The weight of a small robot reaches each of its three wheels through a flanged ball bearing that sits in a 5 mm deck with its flange on top. The flange is 18 mm across and 1.1 mm thick, and the wheel's shaft pushes it upward, off the deck. This part holds it down against as much as 20 N, the whole robot on one wheel. The bearing's turning ring, 10.4 mm across, and a 10 mm spacer above it must stay free. A 13 mm pulley turns 7.1 mm above the deck, a belt leaves it 8.6 mm above the deck, and other parts stand 22 mm from the axis. The mechanism is on show and should stay visible. Three a year are needed.

A see-through cap can be cut from the same 5 mm clear acrylic as a deck. I laser the 41 mm disc, its holes and a 14.4 mm centre opening, then mill a recess into the underside.

The recess is 1.2 mm deep for the 1.1 mm flange, so the plate lies flat on the deck and the bearing isn't squeezed. At 18.6 mm across it clears the flange by 0.3 mm all round, which leaves the deck's bore alone to locate the bearing. The centre opening clears the turning ring by 2 mm and still laps the flange by 1.8 mm.

The ledge that takes the load is 3.8 mm thick and joins the plate at the recess's 18.6 mm: 20/(π x 18.6 x 3.8) = 0.09 MPa in shear. Three M3 screws on a 15 mm radius leave 3.7 mm of acrylic to the rim. Their heads come close below the belt, so each plate is turned to keep them out from under it.

The part in FreeCAD (millimetres):

```python
"""Bearing plate."""

import math
import FreeCAD as App
import Part
from FreeCAD import Vector

DECK_T = 5
DECK_HOLE = 3.6
LEDGE_D = 14.4
RECESS_D = 18.6
RECESS_DEPTH = 1.2
PLATE_D, PLATE_SCREW_R, PLATE_SCREW_ANGLES = 41, 15, (60, 180, 300)


def polar(radius, angle, about=(0, 0)):
    return about[0] + radius * math.sin(math.radians(angle)), about[1] - radius * math.cos(math.radians(angle))


plate = Part.makeCylinder(PLATE_D / 2, DECK_T)
plate = plate.cut(Part.makeCylinder(LEDGE_D / 2, DECK_T))
for a in PLATE_SCREW_ANGLES:
    x, y = polar(PLATE_SCREW_R, a)
    plate = plate.cut(Part.makeCylinder(DECK_HOLE / 2, DECK_T, Vector(x, y, 0)))
plate = plate.cut(Part.makeCylinder(RECESS_D / 2, RECESS_DEPTH))

result = plate.removeSplitter()
Part.show(result)
```
